- A hollow sun gear for the last stage of a robot joint: it takes 8.4 N m at peak from a carrier and drives three planets.
- Measure from the carrier's front face, toward the output.
- Carrier: a broached spline bore from -2.5 to 0, with 24 teeth of module 0.5. It is 11.4 mm across its tips and 12.28 mm across its roots.
- Planets: 36 teeth, module 0.5, 20 degrees, 8 mm wide, from 3.3 to 11.3, on a radius of 15 mm.
- Ball bearing in the output: 10 × 15 × 4, from 12.3 to 16.3. It also fixes the sun lengthwise.
- A flange closes the space at 18.6.
- A tube 7.5 mm across passes through and turns at another speed.
- Up to 800 rpm, in grease; 1,500 pieces a year.

The planets' radius gives a pitch diameter of 2 × 15 - 18 = 12 mm, so the sun has 24 teeth, like the carrier's spline. The same teeth can therefore run through both. The blank is turned to 13 mm for the gear and 12.3 mm for the spline, and one hobbing cut makes the two. The step between them stops against the carrier.

An 8 mm bore leaves 0.25 mm around the tube. Under the tooth roots, 10.75 mm across, the wall is 1.4 mm, and 8.4 N m twists it to about 50 MPa.

The flanks carry the load in a small mesh, so I use 16MnCr5, case-hardened after hobbing. The journal and the spline's tips are then ground.

The 10 mm shank ends at 18.0. Its bearing sits between the teeth and a round wire snap ring. That groove is only 0.4 mm deep, because the shank's wall is 1 mm.

The model, in CadQuery:

```python
"""Second sun. z runs toward the output, and the carrier's front face lies at z = 31.9."""

import math
import cadquery as cq

EDGE = 0.2
LEAD_IN = 0.3
LENGTH = 52.5
SUN_BEARING = (10, 15, 4)  # 6700
SUN_BEARING_Z = 44.2
MODULE, PRESSURE_ANGLE = 0.5, 20
ROOT_FILLET = 0.4 * MODULE
THINNING = 0.01
SUN_TEETH = 24
SUN_BORE = 8
SHANK_D = 10
SPLINE_D = 12.3
SUN2_END_Z = 49.9
SNAP_WIRE, SNAP_GROOVE_R = 0.8, 0.5  # DIN 7993 A10
SNAP_Z = SUN_BEARING_Z + SUN_BEARING[2] + SNAP_WIRE / 2
CARRIER1_Z = (29.4, 31.9)


def corners(section):
    """The corners of a closed section, with its chamfers cut."""
    points = []
    for before, here, after in zip([section[-1], *section], section, [*section[1:], section[0]]):
        if len(here) == 2:
            points.append(here)
            continue
        for other in (before, after):
            share = here[2] / math.dist(here[:2], other[:2])
            points.append(tuple(a + share * (b - a) for a, b in zip(here[:2], other)))
    return points


def turned(section):
    return cq.Workplane("XZ").polyline(corners(section)).close().revolve(360, (0, 0, 0), (0, 1, 0))


def polar(radius, angle):
    return (radius * math.cos(math.radians(angle)), radius * math.sin(math.radians(angle)))


def tip_d(teeth):
    return MODULE * (teeth + 2)


def root_d(teeth):
    return MODULE * (teeth - 2.5)


def flank(teeth, root, tip, thinning, count=3):
    """An involute flank from the root fillet to the tip: (radius, degrees from the middle of the tooth)."""
    pitch, slope = MODULE * teeth / 2, math.radians(PRESSURE_ANGLE)
    base = pitch * math.cos(slope)
    foot = max(base, root / 2 + ROOT_FILLET)
    involute = lambda a: math.tan(a) - a
    half = (math.pi * MODULE / 2 - thinning) / (2 * pitch) + involute(slope)
    radii = [foot + (tip / 2 - foot) * k / (count - 1) for k in range(count)]
    return [(r, math.degrees(half - involute(math.acos(base / r)))) for r in radii]


def toothed(teeth, root, tip, thinning, start, end):
    """A prism of involute teeth, with one tooth on +x."""
    side, step = flank(teeth, root, tip, thinning), 360 / teeth
    profile = cq.Workplane("XY", origin=(0, 0, start)).moveTo(*polar(side[0][0], -side[0][1]))
    for middle in (k * step for k in range(teeth)):
        up, down = ([polar(r, middle + way * a) for r, a in side] for way in (-1, 1))
        profile = (
            profile.threePointArc(up[1], up[2])
            .threePointArc(polar(tip / 2, middle), down[2])
            .threePointArc(down[1], down[0])
            .threePointArc(polar(root / 2, middle + step / 2), polar(side[0][0], middle + step - side[0][1]))
        )
    return profile.close().extrude(end - start)


def outer_teeth(teeth, start, end):
    """What the hob leaves between two planes."""
    return toothed(teeth, root_d(teeth), tip_d(teeth) + 2 * EDGE, THINNING, start, end)


SUN_TIP_R = tip_d(SUN_TEETH) / 2
SUN2_SECTION = [
    (SUN_BORE / 2, CARRIER1_Z[0]), (SPLINE_D / 2, CARRIER1_Z[0], LEAD_IN), (SPLINE_D / 2, CARRIER1_Z[1]),
    (SUN_TIP_R, CARRIER1_Z[1]), (SUN_TIP_R, SUN_BEARING_Z, LEAD_IN),
    (SHANK_D / 2, SUN_BEARING_Z), (SHANK_D / 2, SUN2_END_Z, LEAD_IN), (SUN_BORE / 2, SUN2_END_Z, EDGE),
]  # fmt: skip
SNAP_GROOVE_CENTRE_R = (SHANK_D - SNAP_WIRE) / 2 + SNAP_GROOVE_R

snap_groove = (
    cq.Workplane("XZ")
    .moveTo(SNAP_GROOVE_CENTRE_R, SNAP_Z)
    .circle(SNAP_GROOVE_R)
    .revolve(360, (0, 0, 0), (0, 1, 0))
)

result = turned(SUN2_SECTION).intersect(outer_teeth(SUN_TEETH, 0, LENGTH)).cut(snap_groove)
```
